- This is the toothed bar that a travelling pinion climbs along, on the side of a 1,000 mm beam.
- Datum: the beam's side face, at mid-length, on the centreline of a 10 mm slot. Sliding nuts up to M8 fit the slot, with 0.2 mm of play up and down.
- Pinion: axis 32.5 mm above the datum, pitch circle 44 mm, 21 teeth, normal module 2, pressure angle 20°, helix 17.34° left-hand. Its teeth lie 5 to 25 mm out from the face.
- The pinion travels 390 mm each way from the datum.
- Other moving parts pass 27 mm out from the face.
- The pinion's height can be out by 0.55 mm, and the mesh must be adjustable to suit.
- Load: 1,000 N along the beam both ways, 2,500 N in a stop, with 38% of it downward and 31% sideways.
- Dust, chips and late greasing.
- Two may be joined end to end on longer beams.
- 200 a year.

Straightness over 900 mm decides the process. Bar of 42CrMo4 is bought tempered, its back and seat are ground, it is drilled, and the teeth are cut last from those two faces. No quench follows to bow it. The teeth stay softer than hardened ones, which is a wear risk to test.

The bar is 25 x 25 mm, 2 mm clear of the passing parts. Its right-hand teeth have a pitch of 6.582 mm along the beam. It is 137 pitches less 0.5 mm long, 901.3 mm, and ends in the middle of a gap, so a second rack can follow it. Their ends must stand 0.5 mm apart, set by a short left-hand rack laid in the teeth across the joint. Pushed together, they would put the pitch there 0.5 mm out and the pinion would jam. At either end of travel 60 mm of teeth remain.

Seven M6 screws at 125 mm pitch hold it by friction. Their 7 mm holes and the nuts give 0.7 mm of adjustment each way, more than the 0.55 mm needed. Counterbores 10 mm deep sink the heads, and at mid-height they leave 2.5 mm below the tooth roots.

CAD program (CadQuery, mm):

```python
"""Rack. The origin is the middle of the bar, 12.5 mm out from the datum; the +x side seats on the beam and the teeth point to +z. The gaps run across the bar at the helix angle, toward -y as x grows."""

import math
import cadquery as cq

COUNTERBORE = {5: 10, 6: 11, 8: 14}
MODULE, PRESSURE_ANGLE, PITCH_RADIUS = 2, 20, 22
TEETH = 21
TOOTH_THINNING = 0.04  # off the thickness of each tooth, on rack and pinion alike
RACK_ROOT_RADIUS = 0.6
TOOTH_PITCH = 2 * math.pi * PITCH_RADIUS / TEETH
HELIX = math.degrees(math.acos(math.pi * MODULE / TOOTH_PITCH))
SLANT, FLANK_SLOPE = math.tan(math.radians(HELIX)), math.tan(math.radians(PRESSURE_ANGLE)) / math.cos(math.radians(HELIX))
DEDENDUM = 1.25 * MODULE
RACK_SIZE = 25
RACK_PITCHES = 137
RACK_JOINT = 0.5  # the rack ends in the middle of a gap, so much short of whole pitches, so that lengths can be joined
RACK_LENGTH = RACK_PITCHES * TOOTH_PITCH - RACK_JOINT
RACK_HOLES, RACK_HOLE_PITCH, RACK_THREAD = 7, 125, 6
RACK_HOLE = 7
RACK_CBORE_DEPTH = 10
RACK_PITCH_LINE, RACK_GAPS = RACK_SIZE / 2 - MODULE, RACK_PITCHES + 1


def both_sides(half):
    """An outline that is symmetric about the vertical axis, counter-clockwise from its right half."""
    return [*half, *[(-u, v) for u, v in reversed(half)]]


gap = TOOTH_PITCH / 4 + TOOTH_THINNING / 2
outline = both_sides([(gap - DEDENDUM * FLANK_SLOPE, -DEDENDUM), (gap + DEDENDUM * FLANK_SLOPE, DEDENDUM)])
tooth_gap = (
    cq.Sketch()
    .polygon([*outline, outline[0]])
    .vertices("<Y")
    .fillet(RACK_ROOT_RADIUS)
    .reset()
    .faces()
    .val()
)
gap_plane = cq.Plane.named("YZ", (-RACK_SIZE, RACK_SIZE * SLANT, RACK_PITCH_LINE))
cutter = cq.Solid.extrudeLinear(
    tooth_gap.moved(gap_plane.location), cq.Vector(1, -SLANT, 0) * (3 * RACK_SIZE)
)
gaps = cq.Workplane("XY").rarray(1, TOOTH_PITCH, 1, RACK_GAPS).eachpoint(lambda loc: cutter.moved(loc))

rack = (
    cq.Workplane("XY")
    .box(RACK_SIZE, RACK_LENGTH, RACK_SIZE)
    .cut(gaps)
    .copyWorkplane(cq.Workplane("ZY", origin=(-RACK_SIZE / 2, 0, 0)))
    .rarray(1, RACK_HOLE_PITCH, 1, RACK_HOLES)
    .cboreHole(RACK_HOLE, COUNTERBORE[RACK_THREAD], RACK_CBORE_DEPTH)
)

result = rack
```
